Customers bolt their work to this part, and its underside is also the upper thrust face of an air bearing. Heights are from that underside.
- Below: fixed lands from 71 to 110 mm across, with a 0.012 mm film of air fed at 5.5 bar; outside them a fixed flange, 139 mm across, lies 0.5 mm lower.
- Shaft: 60 mm shoulder at height 0, spigot 27.97 mm across and 2.5 mm high, six M5 threads on a 42 mm circle, 11.5 mm deep, and a 3 mm dowel at (0, 21) standing 3.5 mm up.
- Work: six M5 on a 75 mm circle; a 95 mm disc must lie flat; clear centre hole of at least 18 mm.

It carries 20 kg on centre and 70 N at 50 mm radius, at up to 1,200 rpm. The finished rotor is balanced here. Height 20 mm at most; 200 needed yearly.

A thrust face must stay flat to a fraction of 0.012 mm. At 16.5 mm thick, a 60 mm wide strip from the shaft's shoulder to the load bends 70 x 20^3 / (3 x 69,000 x 22,500) = 0.0001 mm. Outside the 100 mm flat the top steps down 2 mm and slopes to an 8.5 mm rim, which saves rotating mass.

The part is turned from 6061, ground on both faces, hard-anodised and lapped. At 140 mm across it covers the fixed flange. Fixture holes lie over the air film, so they are blind, with 5.9 mm left beneath; three more M5 sit on a 50 mm circle.

Six counterbored M5 screws hold it to the shaft, with their heads 1 mm below the flat. Even full supply pressure over the whole land would lift with 0.55 x 5,540 = 3.0 kN, 510 N a screw. Five M4 holes on a 112 mm circle take balancing screws.

The model, in FreeCAD:

```python
"""Tabletop."""

import math
import FreeCAD as App
import Part
from FreeCAD import Vector


def polar(radius, angle):
    return radius * math.cos(math.radians(angle)), radius * math.sin(math.radians(angle))


def bolt_circle(diameter, count, start=0):
    return [polar(diameter / 2, start + 360 * k / count) for k in range(count)]


PITCH = {2: 0.4, 3: 0.5, 4: 0.7, 5: 0.8, 6: 0.8}
CLEARANCE = {2: 2.4, 3: 3.4, 4: 4.5, 5: 5.5, 6: 6.6}
COUNTERBORE = {3: 6, 4: 7.5, 5: 9.5, 6: 13}
RUN_OUT = 2  # pitches drilled past a blind thread
DOWEL_SLIP_D, DOWEL_ROOM = 3.2, 4.5  # the drilled hole: a dowel only clocks what a pilot centres
EDGE = 0.5  # edge break and lead-in
HEIGHT = 135
APERTURE = 20
HOUSING_TOP = 112
SLEEVE_L = 46
NECK_T = 6
RELIEF = 0.5
SLEEVE_SEAT = SLEEVE_L - RELIEF - NECK_T
SLEEVE_Z = HOUSING_TOP - SLEEVE_SEAT
PILOT_D = 28
PILOT_RECESS = 3
SHAFT_SCREWS = bolt_circle(42, 6)
SHAFT_DOWEL = polar(21, 90)
TABLE_T = HEIGHT - SLEEVE_Z - SLEEVE_L
TABLE_D, TABLE_RIM, TABLE_FLAT_D, TABLE_STEP = 140, 8.5, 100, 2
TABLE_SCREW_SINK = 6
PAYLOAD_HOLES, PAYLOAD_THREAD = bolt_circle(50, 3, 30) + bolt_circle(75, 6), 9  # M5
BALANCE_HOLES, BALANCE_SPOT_D, BALANCE_SEAT = bolt_circle(112, 5, 7), 6, 11.6
BALANCE_THREAD = 6
DOWN, UP = Vector(0, 0, -1), Vector(0, 0, 1)


def tap_drill(size):
    return round(size - PITCH[size], 1)


def drill(shape, points, z, d, depth, direction=DOWN):
    for x, y in points:
        shape = shape.cut(Part.makeCylinder(d / 2, depth, Vector(x, y, z), direction))
    return shape


def tap(shape, points, z, size, depth):
    shape = drill(shape, points, z, size, depth)
    return drill(shape, points, z, tap_drill(size), depth + RUN_OUT * PITCH[size])


def counterbore(shape, points, z, size, sink, depth):
    shape = drill(shape, points, z, COUNTERBORE[size], sink)
    return drill(shape, points, z, CLEARANCE[size], depth)


def broken(corners):
    """Points in the XZ plane from corners (diameter, z) or (diameter, z, chamfer)."""
    plain, points = [Vector(c[0] / 2, 0, c[1]) for c in corners], []
    for k, corner in enumerate(corners):
        ends = (plain[k - 1], plain[(k + 1) % len(plain)]) if len(corner) == 3 else ()
        points += [plain[k] + (end - plain[k]).normalize() * corner[2] for end in ends] or [plain[k]]
    return points


def half_section(corners):
    """The face that a turned piece is revolved from."""
    points = broken(corners)
    return Part.Face(Part.makePolygon(points + [points[0]]))


TABLE_SECTION = [
    (APERTURE, PILOT_RECESS, EDGE), (PILOT_D, PILOT_RECESS), (PILOT_D, 0, EDGE), (TABLE_D, 0, EDGE), (TABLE_D, TABLE_RIM, EDGE),
    (TABLE_FLAT_D, TABLE_T - TABLE_STEP), (TABLE_FLAT_D, TABLE_T, EDGE), (APERTURE, TABLE_T, EDGE)]

table = half_section(TABLE_SECTION).revolve(Vector(0, 0, 0), Vector(0, 0, 1), 360)
table = counterbore(table, SHAFT_SCREWS, TABLE_T, 5, TABLE_SCREW_SINK, TABLE_T)
table = tap(table, PAYLOAD_HOLES, TABLE_T, 5, PAYLOAD_THREAD)
table = drill(table, BALANCE_HOLES, TABLE_T, BALANCE_SPOT_D, TABLE_T - BALANCE_SEAT)
table = tap(table, BALANCE_HOLES, BALANCE_SEAT, 4, BALANCE_THREAD)
table = drill(table, [SHAFT_DOWEL], 0, DOWEL_SLIP_D, DOWEL_ROOM, UP)

result = table
Part.show(result)
```
